- Left half of a drone's fin, glued to a right half on the centre plane.
- Datum: y aft of the nose, z up from the belly, in mm.
- Foot: at z 101, y 965 to 1,128, flush with the hull; it stands on the hull as far as y 985, and on the tailplane behind that. A plywood plate, 26 × 108 × 3, lies in it, centred at y 1,062, with nuts 12 across at y 1,050 and 1,105.
- Rudder: hinge from y 1,131, z 108, leaning 2.5° aft; taped on the right side, 25° each way, 54 chord.
- Servo: 28.5 × 13 × 26, goes in from the left, output arm 90 ahead of the hinge and 74.5 up it. Its lead goes down at y 1,022 with a plug 10 across.
- A carbon tube, 6 outside, 5 inside and 200 long, stiffens the fin.
- Whole fin with rudder: at least 0.04 m², below z 420; 15 N sideways.
- 1,500 a year, outdoors.

The tube has to get inside the fin, which is why it is split on its centre plane. Each half is solid bead foam, and its pockets open along the mould's pull.

The fin's chord ahead of the hinge falls from 204 at the foot to 62, and its full thickness from 25 to 12. The round top ends at z 377. With the rudder that is about 0.047 m².

The tube lies half in each side, 42 ahead of the hinge. Held at its foot, it would alone carry 15 N at 112 mm with about 150 MPa. But it ends in the foam at z 110, 6 above the plate, so there the foam carries the moment: 15 N × 110 mm on a section of at least 100 × 50 gives 0.04 MPa. The foam's worst place is higher, at the servo's pocket near z 150, where the fin is only about 22 thick: even without the tube, 15 N × 72 mm on a section modulus of about 6,000 mm³ gives 0.18 MPa. Such foam bears about 0.3.

The servo's pocket goes right through this half, so the servo drops in after gluing. A 12 mm bore takes its plug downward. The rear edge slopes 15° from the taped side, half of the wedge that the rudder's 25° needs. A strake, 4 thick on this half, runs forward along the hull to y 870.

The part in CadQuery (millimetres):

```python
"""Fin left."""

import math
import cadquery as cq

GLUE = 0.1  # bond line
PLY = 3
SEAT_LEAD = 0.6
LENGTH = 1230
HULL = [
    (0, 4, 85, 92, 2.4, 85.6, 88, 0.8),
    (8, 16, 79, 101, 9, 81, 88, 0.8),
    (30, 33, 71, 119, 19, 73, 87, 0.8),
    (52, 42, 59, 132, 25, 65, 86, 0.8),
    (70, 48, 37, 139, 31, 60, 86, 0.8),
    (105, 57, 19, 146, 42, 56, 85, 0.85),
    (150, 62, 7, 150, 48, 53, 84, 0.9),
    (200, 64, 3, 172, 51, 51, 84, 0.85),
    (250, 65, 2.3, 189, 52, 50, 84, 0.85),
    (320, 65, 2.3, 195, 52, 48, 84, 0.88),
    (450, 65, 2.3, 195, 52, 48, 84, 0.92),
    (620, 63, 2.3, 179, 50, 48, 82, 0.95),
    (740, 57, 6, 167, 45, 48, 82, 0.9),
    (860, 48, 17, 155, 37, 48, 82, 0.85),
    (980, 39, 30, 141, 29, 50, 80, 0.85),
    (1090, 31, 44, 120, 22, 56, 80, 0.85),
    (1190, 20, 60, 102, 13, 65, 80, 0.8),
    (1222, 10, 70, 92, 6, 72, 80, 0.8),
    (LENGTH, 3, 77, 83, 1.8, 77.6, 80, 0.8),
]
EDGE = 3  # trailing edges
TAPE_LAND = 14  # flat ahead of each hinge line
TAIL_HINGE_THICK = 9
FIN_FOOT, FIN_TOP = 108, 376
RUDDER_Y, RUDDER_CHORD, RUDDER_LEAN = 1131, 54, 2.5
FIN_CHORD, FIN_TIP_CHORD = 204, 62  # ahead of the hinge line
FIN_THICK, FIN_TIP_THICK = 25, 12
FIN_ROUND = 30
FIN_BASE_Y = (965, 1128)
TAIL_SEAT_Z = (85, 101)  # under and over the tailplane's centre
STRAKE = [(870, 130), (870, 158), (900, 168), (1000, 177), (1000, 130)]
STRAKE_T = 8
STIFFENER = (6, 5)  # carbon tube
FIN_ROD = 200
FIN_ROD_AT = (0, -42, 100)
TAIL_SCREWS_Y, TAIL_LEAD_Y = (1050, 1105), 1022
TAIL_PLATE = (26, 108)
TAIL_PLATE_Y = 1062
PLUG_ROOM = 13
HINGE_GAP = 1.5
HINGE_BEVEL = 15
SERVO, SERVO_AXIS, SERVO_EARS, SERVO_TOP = (28.5, 13, 26), 7, 40, 4
SERVO_DROP = 5.5
ARM_R = 13
ARM_ASIDE = 3.5
HORN_HOLE = (1, -9)
SHORT_LINK = 92
RUDDER_HORN_Z = 78
BLIND_NUT = {3: (9, 4.2), 4: (12, 5.5)}
FAR = 1500


def bisect(keys, key):
    """How many of the rising keys lie at or below key."""
    return sum(k <= key for k in keys)


def curve(points):
    """A cubic B-spline on these control points."""
    last = len(points) - 3
    knots = [0] * 3 + list(range(last + 1)) + [last] * 3

    def at(k):
        """The point of the curve at knot k."""
        near = points[k:k + 4]
        for level in (1, 2, 3):
            near = [
                a + (b - a) * ((k - knots[k + i + level]) / (knots[k + i + 4] - knots[k + i + level]))
                for i, (a, b) in enumerate(zip(near, near[1:]))
            ]
        return near[0]

    return cq.Edge.makeSpline(
        [at(k) for k in range(last)] + [points[-1]],
        tangents=[(points[1] - points[0]) * 3, (points[-1] - points[-2]) * 3],
        parameters=[float(k) for k in range(last + 1)],
        scale=False,
    )


def between(a, b, t):
    return a + (b - a) * t


def row_at(keys, rows, key):
    """The row at key, on curves that pass through the given rows and never overshoot them."""
    k = min(max(bisect(keys, key) - 1, 0), len(keys) - 2)

    def slope(i, column):
        p, q = ((rows[j + 1][column] - rows[j][column]) / (keys[j + 1] - keys[j]) for j in (max(i - 1, 0), min(i, len(keys) - 2)))
        return 2 * p * q / (p + q) if p * q > 0 else 0

    h = keys[k + 1] - keys[k]
    t = (key - keys[k]) / h
    return [(1 + 2 * t) * (1 - t) ** 2 * rows[k][c] + t * t * (3 - 2 * t) * rows[k + 1][c] + h * t * (1 - t) * ((1 - t) * slope(k, c) - t * slope(k + 1, c)) for c in range(len(rows[0]))]


def hull_row(y):
    turn = lambda station: math.acos(max(-1, 1 - 2 * station / LENGTH))
    return row_at([turn(r[0]) for r in HULL], [r[1:] for r in HULL], turn(y))


def hull_points(y):
    """Control points of the left half of the fuselage's section, from keel to crown."""
    half, keel, crown, hull, shoulder, chine, full = hull_row(y)
    deep, flare, high = shoulder - keel, chine - shoulder, crown - chine
    return [cq.Vector(x, y, z) for x, z in (
        (0, keel), (0.45 * hull, keel + 0.015 * deep), (0.8 * hull, keel + 0.03 * deep), (0.96 * hull, keel + 0.12 * deep),
        (0.98 * hull, keel + 0.5 * deep), (hull, keel + 0.9 * deep), (between(hull, half, 0.15), shoulder + 0.1 * flare),
        (between(hull, half, 0.9), shoulder + 0.35 * flare), (half, chine), (half, chine + 0.35 * high),
        (between(1, full, 0.2) * half, chine + 0.7 * high), (0.85 * full * half, crown - 0.06 * high), (0.3 * half, crown - 0.005 * high), (0, crown))]


def hull_line(y, grow=0):
    """The same points, moved out square to the surface by grow."""
    points = hull_points(y)
    if not grow:
        return points
    ways = [(points[min(k + 1, len(points) - 1)] - points[max(k - 1, 0)]).normalized() for k in range(len(points))]
    outs = [cq.Vector(w.z if p.x else 0, 0, -w.x) for p, w in zip(points, ways)]
    return [p + out * (grow * min(math.hypot(1, (b - a).dot(out) / 2), 2)) for p, out, a, b in zip(points, outs, hull_points(y - 1), hull_points(y + 1))]


def stations(start, end):
    """Where the fuselage is cut for a loft that covers start to end; the cuts lie closer at nose and tail."""
    cuts = [LENGTH * (1 - math.cos(math.pi * k / 56)) / 2 for k in range(57)]
    return cuts[max(bisect(cuts, start) - 1, 0):bisect(cuts, end) + 1]


def mirrored(points):
    return [cq.Vector(-p.x, p.y, p.z) for p in points[::-1]]


def hull(start=0, end=LENGTH, grow=0, whole=True):
    """The fuselage's outer body, or its left half."""
    lines = [hull_line(y, grow) for y in stations(start, end)]
    body = cq.Solid.makeLoft([
        cq.Wire.assembleEdges([curve(p), curve(mirrored(p)) if whole else cq.Edge.makeLine(p[-1], p[0])])
        for p in lines
    ])
    if not whole:  # a true plane at the centre
        back, *others = sorted(body.Faces(), key=lambda f: f.Center().x)
        flat = cq.Face.makeFromWires(back.outerWire())
        body = cq.Solid.makeSolid(cq.Shell.makeShell([flat, *others])).fix()
    return cq.Workplane(obj=body)


def fin_section(z, nose, tail, thick, shrink=1):
    """A closed symmetric aerofoil at height z, with the hinge line at y = 0."""
    edge, hinge, crest = EDGE / 2, TAIL_HINGE_THICK / 2, thick / 2
    land = -TAPE_LAND
    start = between(edge, hinge, (tail + TAPE_LAND) / tail)
    along = lambda f: between(nose, land, f)
    side = [
        (tail, edge), (land, start), (along(0.8), start + (hinge - edge) / tail * 0.2 * (land - nose)),
        (along(0.45), 1.12 * crest), (along(0.14), 0.88 * crest), (nose, 0.25 * crest),
    ]
    top = [cq.Vector(x - max(x - EDGE / 2, 0) * (1 - shrink), y, z) for y, x in side]
    bottom = [cq.Vector(-p.x, p.y, p.z) for p in top]
    front = curve(top[1:] + [cq.Vector(0, nose, z)] + bottom[:0:-1])
    return cq.Wire.assembleEdges([
        cq.Edge.makeLine(top[0], top[1]),
        front,
        cq.Edge.makeLine(bottom[1], bottom[0]),
        cq.Edge.makeLine(bottom[0], top[0]),
    ])


def tip_steps():
    """Along a round tip: how far out, and how far drawn in, both from 0 to 1."""
    last = math.radians(72)
    return [(math.sin(last * k / 14) / math.sin(last), (1 - math.cos(last * k / 14)) / (1 - math.cos(last))) for k in range(15)]


FIN_PLACE = cq.Location((0, RUDDER_Y, FIN_FOOT), (1, 0, 0), -RUDDER_LEAN)  # z runs up the hinge line


def fin_body():
    """The fin with its rudder."""
    end = FIN_TOP - FIN_FOOT - FIN_ROUND
    taper = cq.Solid.makeLoft([fin_section(0, -FIN_CHORD, RUDDER_CHORD, FIN_THICK), fin_section(end, -FIN_TIP_CHORD, RUDDER_CHORD, FIN_TIP_THICK)], True)
    tip = cq.Solid.makeLoft([fin_section(end + FIN_ROUND * out, -FIN_TIP_CHORD + 16 * out + 12 * drawn, RUDDER_CHORD - FIN_ROUND * drawn, FIN_TIP_THICK, 1 - 0.8 * drawn) for out, drawn in tip_steps()])
    return cq.Workplane(obj=taper.fuse(tip).moved(FIN_PLACE))


def block(x, y, z):
    """A box between these limits."""
    return cq.Workplane(origin=(x[0], y[0], z[0])).box(x[1] - x[0], y[1] - y[0], z[1] - z[0], centered=False)


def about(centre, size):
    return centre - size / 2, centre + size / 2


def prism(outline, x):
    """An outline in y and z, drawn along x."""
    return cq.Workplane("YZ", origin=(x[0], 0, 0)).polyline(outline).close().extrude(x[1] - x[0])


def bore_z(diameter, x, y, z):
    return cq.Workplane(origin=(x, y, z[0])).circle(diameter / 2).extrude(z[1] - z[0])


# The rudder's frame: x lies along the hinge line, y points aft and z to the taped side
RUDDER_SLOPE = math.degrees(math.atan((TAIL_HINGE_THICK - EDGE) / 2 / RUDDER_CHORD))
RUDDER = FIN_PLACE * cq.Location(cq.Plane((-TAIL_HINGE_THICK / 2, 0, RUDDER_HORN_Z), (0, 0, 1), (-1, 0, 0)))
HORN = cq.Location((0, 0, -TAIL_HINGE_THICK), (1, 0, 0), RUDDER_SLOPE)
PIN = (HORN * cq.Location((0, *HORN_HOLE))).toTuple()[0]
ROD_ANGLE = math.asin((PIN[2] + SERVO_DROP + ARM_R) / SHORT_LINK)
SERVO_Y = PIN[1] - SHORT_LINK * math.cos(ROD_ANGLE)


def behind_hinge():
    """All that lies behind the bevel of the fixed part."""
    edge, depth = -HINGE_GAP / 2, 40
    lean = -math.tan(math.radians(HINGE_BEVEL))
    room = prism([(edge - 2 * lean, 2), (edge + depth * lean, -depth), (150, -depth), (150, depth), (edge - 2 * lean, depth)], (-400, 400))
    return cq.Workplane(obj=room.val().moved(RUDDER))


def servo_pocket():
    """Room for a servo that is laid in from the horn's side, with its ears, its arm and its lead."""
    length, width, height = SERVO
    top = (-30, width / 2 - SERVO_DROP)
    along = lambda a, b: (SERVO_Y - b, SERVO_Y - a)
    middle = length / 2 - SERVO_AXIS
    face = -ARM_ASIDE - SERVO_TOP
    pocket = (
        block((face - height, face), along(*about(middle, length)), top)
        .union(block((face - 8, face - 4), along(*about(middle, SERVO_EARS + 1)), top))
        .union(block((face, -ARM_ASIDE + 3.5), along(-13, 13), (top[0], top[1] - 2)))
        .union(block((face - height - 8, face - height), along(-4, 24), top))
    )
    return cq.Workplane(obj=pocket.val().moved(RUDDER))


def fin_half():
    """The left half from outside, with its strake and its base."""
    base = hull(900, 1200, whole=False).intersect(block((-100, 100), FIN_BASE_Y, (TAIL_SEAT_Z[1], 200)))
    back = hull(780, 1050, grow=GLUE).intersect(block((-100, 100), (800, FIN_BASE_Y[0]), (0, 200)))
    return (
        fin_body()
        .cut(behind_hinge())
        .union(prism(STRAKE, about(0, STRAKE_T)))
        .cut(back)
        .intersect(block((0, 100), (0, FAR), (0, 500)))
        .union(base)
    )


def fin_seats():
    """Seats of the stiffener, the plate and its nuts, and the way of the servo lead."""
    floor = TAIL_SEAT_Z[1]
    seats = cq.Workplane(cq.Plane(FIN_PLACE * cq.Location(FIN_ROD_AT))).cylinder(FIN_ROD + 2 * SEAT_LEAD, (STIFFENER[0] + GLUE) / 2)
    seats = seats.union(block(about(0, TAIL_PLATE[0]), about(TAIL_PLATE_Y, TAIL_PLATE[1]), (floor, floor + PLY)))
    for y in TAIL_SCREWS_Y:
        seats = seats.union(bore_z(BLIND_NUT[4][0] + 1, 0, y, (floor, floor + 7)))
    seats = seats.union(bore_z(PLUG_ROOM - 1, 0, TAIL_LEAD_Y, (floor, floor + 54)))
    return seats.union(servo_pocket())


result = fin_half().cut(fin_seats())
```
